- The most heavily loaded intermediate gear in a micro RC servo: it drives the output.
- Heights from the gear below, on whose end it rests, in mm.
- Axle: fixed steel pin, 0.50 diameter.
- Input: pinion 3.0 away, 11 teeth, module 0.15, profile shift +0.3, acetal, ending at 1.03.
- Output: wheel 3.0 away, 22 teeth, module 0.2, shift −0.3, acetal, from 1.53 to 4.23. A hub of 1.2 diameter hangs below it to 1.06.
- Lid face at 4.43; side walls 2.57 from the axis.
- 25° pressure angle. 4.3 mN·m at worst, 416 rpm, greased, dry to damp air.
- Our acetal moulding doesn't cover long tubes with walls under 0.8.
- 200,000 a year.

Between two acetal neighbours this gear has to be a small wheel with a long pinion: 29 teeth in module 0.15, then 8 in module 0.2, to suit the two 3.0 mm centres.

The pinion's roots leave 0.35 mm round a 0.51 mm bore, over a gear 4.37 mm tall. That is outside our limits for acetal, so it is moulded in PA6. Nylon takes up water, so the gear is conditioned to room air before gauging.

The wheel is 1.3 mm thick, a little more than the length that meshes, and 4.59 mm across. It passes the output's hub by 0.1 mm. The pinion runs the full height to the lid, which holds the gear down with 0.06 mm of float, and covers the whole 2.7 mm of the output's teeth.

A positive shift and fully rounded roots strengthen the eight teeth. Gate stubs lie in three dimples in the flat face.

The model, in CadQuery:

```python
"""Fourth gear."""

import math
import cadquery as cq

RUN_PLAY = 0.01
Z_DECK = 12.1
MESHES = [(0.12, 8, 22, 0.7, 0.015), (0.12, 9, 39, 0.7, 0.02), (0.15, 9, 31, 0.8, 0.02), (0.15, 11, 29, 1.3, 0.015), (0.2, 8, 22, 2.7, 0.02)]
PRESSURE_ANGLE = 25
SHIFT, PINION_ADDENDUM, WHEEL_ADDENDUM, TIP_CLEARANCE = 0.3, 1.2, 0.8, 0.2  # in modules; addenda include the shift
TIER_GAP = 0.2
THRUST_PLAY = 0.03
TOOTH_LEAD_IN, BORE_LEAD_IN = 0.12, 0.1
GATES, GATE_SINK = 3, 0.15  # pin gates in a ring, sunk in the flat face of each compound gear
GATE_DIMPLES = [(0.7, 0.45), (1.4, 0.7), (1.4, 0.7), (1.3, 0.7)]  # ring's radius, dimple's diameter
FACES = [mesh[3] for mesh in MESHES]
Z_TIERS = [Z_DECK + TIER_GAP * k + sum(FACES[1:k]) for k in range(1, len(MESHES))]
Z_WHEEL = [Z_TIERS[1], *Z_TIERS]  # the first gear stands on its pinion, its wheel level with the third
Z_WHEEL_TOP = [z + face for z, face in zip(Z_WHEEL, FACES)]
Z_THRUST = Z_WHEEL_TOP[4] + TIER_GAP
PIN_B_D = 0.5


def polar(r, degrees):
    return r * math.cos(math.radians(degrees)), r * math.sin(math.radians(degrees))


def toothing(module, teeth, shift, addendum, dedendum, backlash):
    """Involute spur teeth with fully rounded roots, the first one on +X."""
    alpha = math.radians(PRESSURE_ANGLE)
    pitch_r = module * teeth / 2
    base_r, tip_r, root_r = pitch_r * math.cos(alpha), pitch_r + module * addendum, pitch_r - module * dedendum

    def roll(r):
        return math.acos(min(base_r / r, 1))

    def half_angle(r):
        return (math.pi / 2 + 2 * shift * math.tan(alpha) - backlash / module / 2) / teeth + math.tan(alpha) - alpha - math.tan(roll(r)) + roll(r)

    def flank(r, side, turn=0.0):
        return polar(r, turn + side * math.degrees(half_angle(r)))

    # The root's round touches both flanks at their foot
    foot_r = root_r
    for _ in range(10):
        gap = math.pi / teeth - half_angle(foot_r)
        foot_r = root_r / (math.cos(gap) - math.sin(gap) * math.tan(math.pi / 4 - (gap + roll(foot_r)) / 2))
    start_r, pitch = max(base_r, foot_r), 360 / teeth
    radii = [start_r + (tip_r - start_r) * (k / 4) ** 1.5 for k in range(5)]

    outline = cq.Workplane("XY").moveTo(*flank(foot_r, -1))
    for k in range(teeth):
        turn = k * pitch
        up = [flank(r, -1, turn) for r in radii]
        down = [flank(r, 1, turn) for r in reversed(radii)]
        if foot_r < base_r:
            outline = outline.lineTo(*up[0])
        outline = (
            outline.threePointArc(up[1], up[2])
            .threePointArc(up[3], up[4])
            .lineTo(*down[0])
            .threePointArc(down[1], down[2])
            .threePointArc(down[3], down[4])
        )
        if foot_r < base_r:
            outline = outline.lineTo(*flank(foot_r, 1, turn))
        outline = outline.threePointArc(polar(root_r, turn + pitch / 2), flank(foot_r, -1, turn + pitch))
    return outline.close()


def pinion_teeth(mesh):
    module, teeth, _, _, backlash = MESHES[mesh]
    return toothing(module, teeth, SHIFT, PINION_ADDENDUM, WHEEL_ADDENDUM + TIP_CLEARANCE, backlash)


def wheel_teeth(mesh):
    module, _, teeth, _, backlash = MESHES[mesh]
    return toothing(module, teeth, -SHIFT, WHEEL_ADDENDUM, PINION_ADDENDUM + TIP_CLEARANCE, backlash)


def tooth_ends(mesh, z):
    """What is bevelled off a pinion's end: its wheel slides into mesh over it, and the land that stays is a thrust face."""
    module, teeth = MESHES[mesh][:2]
    land_r, outer_r = module * (teeth / 2 - WHEEL_ADDENDUM), module * (teeth / 2 + PINION_ADDENDUM + TIP_CLEARANCE)
    return (
        cq.Workplane("XZ")
        .polyline([(land_r, z), (outer_r, z - TOOTH_LEAD_IN), (outer_r, z)])
        .close()
        .revolve(360, (0, 0), (0, 1))
    )


def gate_dimples(mesh):
    """Dimples in a wheel's flat face, in which the gates break off below the running face."""
    ring_r, d = GATE_DIMPLES[mesh]
    dimple = cq.Solid.makeCone(d / 2, d / 2 - GATE_SINK / 3, GATE_SINK)
    return cq.Workplane("XY").polarArray(ring_r, 0, 360, GATES).eachpoint(lambda loc: dimple.moved(loc))


mesh = 3
axle_d = PIN_B_D
height = Z_THRUST - THRUST_PLAY - Z_WHEEL[3]

r = (axle_d + RUN_PLAY) / 2
bore = (
    cq.Workplane("XZ")
    .polyline([
        (0, 0),
        (r + BORE_LEAD_IN, 0),
        (r, BORE_LEAD_IN),
        (r, height - BORE_LEAD_IN),
        (r + BORE_LEAD_IN, height),
        (0, height),
    ])
    .close()
    .revolve(360, (0, 0), (0, 1))
)

result = (
    wheel_teeth(mesh).extrude(FACES[mesh])
    .union(pinion_teeth(mesh + 1).extrude(height))
    .cut(tooth_ends(mesh + 1, height))
    .cut(bore)
    .cut(gate_dimples(mesh))
)
```
